Half of a driven ball wheel, 70 mm in diameter, that spins freely about its pole. Measure from the ball's centre along the pole's axis.

A 608 bearing (22 mm outside, 7 mm wide) lies from 9.5 to 16.5 mm, its inner ring fixed to the axle. It must be held both ways and go in from the open side. Outside it sits a captive screw with an 11 mm flange, 2 mm thick, and a 5 mm pin that reaches 34.2 mm; a key must reach that pin's end through the pole. Inside it, the axle's collar is 12.5 mm in diameter.

The driving hub turns between the two halves. Its head reaches 5.75 mm from the centre and must not touch.

When the robot falls, the half may land anywhere on its surface, its open edge included, with 200 N. It rolls on hard indoor floors. Sixteen are needed a year.

The open edge is the weak place, so the 2.4 mm shell thickens inward over its last 10 mm to a rim 6 mm wide. The blow then causes an estimated 36 MPa, where PLA bears 45; a drop test must confirm it. The rim lies 6.25 mm from the centre, 0.5 mm clear of the hub.

Six 2 mm spokes tie the shell to a 28 mm boss round the bearing. The bearing goes in from the open side, stops on a 45° cone and is kept by a circlip. Twelve crush ribs in its seat give a firm fit without machining. The cone leads to a 6 mm pole hole for the pin and key.

It is printed in PLA, rim down. The hollows have pointed roofs, so none needs support. Outside are twelve ribs, 0.6 mm high, that end 15° short of the pole.

The part in CadQuery (millimetres):

```python
"""Hemisphere. The ball's centre is the origin and the pole lies on +z."""

import math
import cadquery as cq

CRUSH_RIBS, CRUSH_RIB_D = 12, 2
CRUSH = 0.2
PUSH = 0.3
LEAD_IN = 0.5
WHEEL_D = 70  # over the ribs
SPLIT = 12.5
RIBS, RIB_D, RIB_H, RIB_END = 12, 1.5, 0.6, 15  # a rib ends 15 degrees short of the pole
SHELL_T, SPOKES, SPOKE_T, WHEEL_BOSS_D = 2.4, 6, 2, 28  # inside of a hemisphere
BEAD_W, BEAD_H = 6, 10  # the shell thickens inward toward its rim, which lands on the floor in a tumble
POLE_HOLE_D = 6
WHEEL_BEARING = (8, 12.5, 22, 7)  # 608: bore, inner ring, outside, width
WHEEL_BEARING_AT = 9.5  # from the ball's centre
BEARING_EDGE = 0.3  # chamfer of the rings
BORE_GROOVE_D, BORE_GROOVE_W, BORE_CLIP_T = 23, 1.1, 1  # DIN 472 22 x 1
BORE_CLIP_PLAY = 0.5  # to the bearing, which stops early on the layers of its printed cone
BALL_R = WHEEL_D / 2 - RIB_H
BORE_GROOVE_AT = WHEEL_BEARING_AT - BORE_CLIP_PLAY - BORE_CLIP_T
POLE_SCREW_AT = WHEEL_BEARING_AT + WHEEL_BEARING[3]


def crush_ribs(tips_d, start, end):
    """They stand in the wall of a printed bearing seat, and lead in at both ends."""
    return (
        cq.Workplane("XY", origin=(0, 0, start))
        .polarArray((tips_d + CRUSH_RIB_D) / 2, 180 / CRUSH_RIBS, 360, CRUSH_RIBS)
        .circle(CRUSH_RIB_D / 2)
        .extrude(end - start)
        .edges("%CIRCLE")
        .chamfer(BEARING_EDGE)
    )


rim, inner, boss = SPLIT / 2, BALL_R - SHELL_T, WHEEL_BOSS_D / 2
seat = (WHEEL_BEARING[2] + PUSH) / 2
stop = POLE_SCREW_AT - BEARING_EDGE - PUSH / 2  # the outer ring's edge stops on a 45 degree cone, which prints unsupported
groove, groove_end = BORE_GROOVE_D / 2, BORE_GROOVE_AT + BORE_GROOVE_W
ridge = (inner * math.cos(math.radians(50)), inner * math.sin(math.radians(50)))  # the pockets' roofs meet here and print unsupported
bead_r, bead_end = math.sqrt(BALL_R**2 - rim**2) - BEAD_W, rim + BEAD_H
wall_mid = (inner * math.cos(math.radians(40)), inner * math.sin(math.radians(40)))

spokes = cq.Workplane("XY").polarArray(0, 0, 360, SPOKES // 2).box(WHEEL_D, SPOKE_T, WHEEL_D)
pockets = (
    cq.Workplane("XZ")
    .moveTo(math.sqrt(inner**2 - bead_end**2), bead_end)
    .threePointArc(wall_mid, ridge)
    .lineTo(boss, ridge[1] - ridge[0] + boss)
    .lineTo(boss, rim)
    .lineTo(bead_r, rim)
    .close()
    .revolve(360, (0, 0, 0), (0, 1, 0))
    .cut(spokes)
)

rib = (
    cq.Workplane("XY")
    .center(0, 0)
    .moveTo((WHEEL_D - RIB_D) / 2, 0)
    .circle(RIB_D / 2)
    .revolve(90 - RIB_END, (0, 0, 0), (0, -1, 0))
)

# groove for the bore circlip, seat for a 608 bearing and room for the pole screw
bore = (
    cq.Workplane("XZ")
    .polyline([
        (0, rim), (seat + LEAD_IN, rim), (seat, rim + LEAD_IN), (seat, BORE_GROOVE_AT), (groove, BORE_GROOVE_AT),
        (groove, groove_end), (seat, groove_end + groove - seat), (seat, stop), (POLE_HOLE_D / 2, stop + seat - POLE_HOLE_D / 2),
        (POLE_HOLE_D / 2, WHEEL_D), (0, WHEEL_D),
    ])
    .close()
    .revolve(360, (0, 0, 0), (0, 1, 0))
)

half = cq.Workplane("XY").sphere(BALL_R, angle1=0, angle2=90).rotate((0, 0, 0), (0, 0, 1), 180 / RIBS)
for i in range(RIBS):
    half = half.union(rib.rotate((0, 0, 0), (0, 0, 1), i * 360 / RIBS))
half = (
    half.intersect(cq.Workplane("XY", origin=(0, 0, rim)).rect(2 * WHEEL_D, 2 * WHEEL_D).extrude(WHEEL_D))
    .cut(pockets)
    .cut(bore)
    .union(crush_ribs(WHEEL_BEARING[2] - CRUSH, groove_end + LEAD_IN, stop))
)

result = half
```
